- Closes the charging port in the underside of a pool robot, keeps grit off its two pins, and can't be lost.
- Heights run inward from the underside.
- Port: 9.3 × 15.3 mm at 1.5, narrowing to 9 × 15 at 9; its long side lies across the radius. A half-round rib about 3 mm wide runs down the outer wall.
- Pins: Ø2.5, 7 mm apart along the port, tips at 3.5.
- Round the port: a recess 1.5 deep and 16 wide on an arc of radius 39 about the base's centre; the port's middle is at radius 41.
- On that arc, 38° to one side: a blind hole Ø4.4, 8 deep. 38° to the other: a finger scoop Ø15.6, 5 deep.
- Nothing may stand below the underside.
- Pulled out by wet fingers before each charge, in chlorinated water for years.
- One per robot, 30,000 a year.

Plug, tether and pull tab are one piece of silicone, pressed in a mould: it bends at every charge and stands pool water.

The body is 9 × 15 mm, a little smaller than the port, so it slides in easily. Mainly a bead near the mouth grips, about 0.3 mm oversize on each side. A tight fit over the full depth would be hard to pull with wet fingers. Two holes of 2.8 mm clear the pins, a groove takes the rib, and the end tapers to find its way in.

The strap outside the port is 1.5 mm thick and lies flush in the recess. The tether, 3.5 mm wide, follows the arc to a stud of 5.1 mm, which is squeezed by 0.6 to 0.7 mm in its blind hole. It needs no through hole, so it can't leak. On the other side the tab is 11 mm wide and reaches about 5 mm over the scoop, where a fingertip gets behind it.

CAD program (CadQuery, mm):

```python
"""Port plug. z runs inward, with the underside at 10; x = y = 0 is the port's middle, x points away from the base's centre and y toward the finger scoop."""

import math

import cadquery as cq

FLOOR_Z = 10
PORT_R = 41
PORT_SIZE = (9, 15)
PORT_TOP = 19
CONTACT_PITCH = 7
CONTACT_D = 2.5
CONTACT_Z = (13.5, 32)
PORT_KEY = 3
STRAP_R = 39
STRAP_T = 1.5
TETHER = (-38, 3.5)
PULL_TAB = (26, 11)
STRAP_Z, ANCHOR_D, ANCHOR_TOP, PLUG_BEAD = FLOOR_Z + STRAP_T, 4.4, 18, 0.3


def frustum(*levels):
    """A rib, pad or pocket with draft, through levels (x0, x1, y0, y1, z)."""
    wires = [
        cq.Wire.makePolygon([cq.Vector(x0, y0, z), cq.Vector(x1, y0, z), cq.Vector(x1, y1, z), cq.Vector(x0, y1, z)], close=True)
        for x0, x1, y0, y1, z in levels
    ]
    return cq.Solid.makeLoft(wires, True)


def port_level(grow, z):
    return -PORT_SIZE[0] / 2 - grow, PORT_SIZE[0] / 2 + grow, -PORT_SIZE[1] / 2 - grow, PORT_SIZE[1] / 2 + grow, z


def port_key(grow, z0, z1):
    """The rib on the port's outer wall, which lets the charger's plug in one way only."""
    return cq.Solid.makeCone(PORT_KEY / 2 + grow - 0.15, PORT_KEY / 2 + grow, z1 - z0, cq.Vector(PORT_SIZE[0] / 2 - 0.4, 0, z0))


def on_strap(degrees, r=STRAP_R):
    """A place on the arc of the plug's strap, as the port sees it."""
    a = math.radians(degrees)
    return -PORT_R + r * math.cos(a), r * math.sin(a)


def strap(start, stop, width):
    """A round-ended band on the strap's arc, from one angle to another."""
    inner, outer, middle = STRAP_R - width / 2, STRAP_R + width / 2, (start + stop) / 2
    return (
        cq.Workplane("XY", origin=(0, 0, FLOOR_Z))
        .moveTo(*on_strap(start, outer))
        .threePointArc(on_strap(middle, outer), on_strap(stop, outer))
        .tangentArcPoint(on_strap(stop, inner), relative=False)
        .threePointArc(on_strap(middle, inner), on_strap(start, inner))
        .tangentArcPoint(on_strap(start, outer), relative=False)
        .close()
        .extrude(STRAP_T)
    )


plug = strap(TETHER[0], 0, TETHER[1]).union(strap(0, *PULL_TAB))
plug = plug.union(frustum(port_level(0.6, FLOOR_Z), port_level(0.6, STRAP_Z)))
plug = plug.union(
    frustum(
        port_level(0, STRAP_Z),
        port_level(0, STRAP_Z + 1),
        port_level(0.1 + PLUG_BEAD, STRAP_Z + 1.7),
        port_level(0, STRAP_Z + 2.6),
        port_level(-0.1, PORT_TOP - 1.5),
        port_level(-0.6, PORT_TOP - 0.5),
    )
)  # mainly its bead grips; the groove below is 0.05 tight round the rib
plug = plug.cut(port_key(-0.05, STRAP_Z, PORT_TOP))

contacts = (
    cq.Workplane("XY", origin=(0, 0, CONTACT_Z[0] - 0.3))
    .rarray(1, CONTACT_PITCH, 1, 2)
    .circle((CONTACT_D + 0.3) / 2)
    .extrude(PORT_TOP - CONTACT_Z[0] + 0.3)
)
plug = plug.cut(contacts)

anchor = (
    cq.Workplane("XZ", origin=(*on_strap(TETHER[0]), 0))
    .polyline(
        [
            (0, FLOOR_Z),
            ((ANCHOR_D + 3) / 2, FLOOR_Z),
            ((ANCHOR_D + 3) / 2, STRAP_Z),
            ((ANCHOR_D + 0.7) / 2, STRAP_Z),
            ((ANCHOR_D + 0.7) / 2, ANCHOR_TOP - 2),
            ((ANCHOR_D - 1) / 2, ANCHOR_TOP - 0.5),
            (0, ANCHOR_TOP - 0.5),
        ]
    )
    .close()
    .revolve(360, (0, 0, 0), (0, 1, 0))
)
plug = plug.union(anchor)

result = plug
```
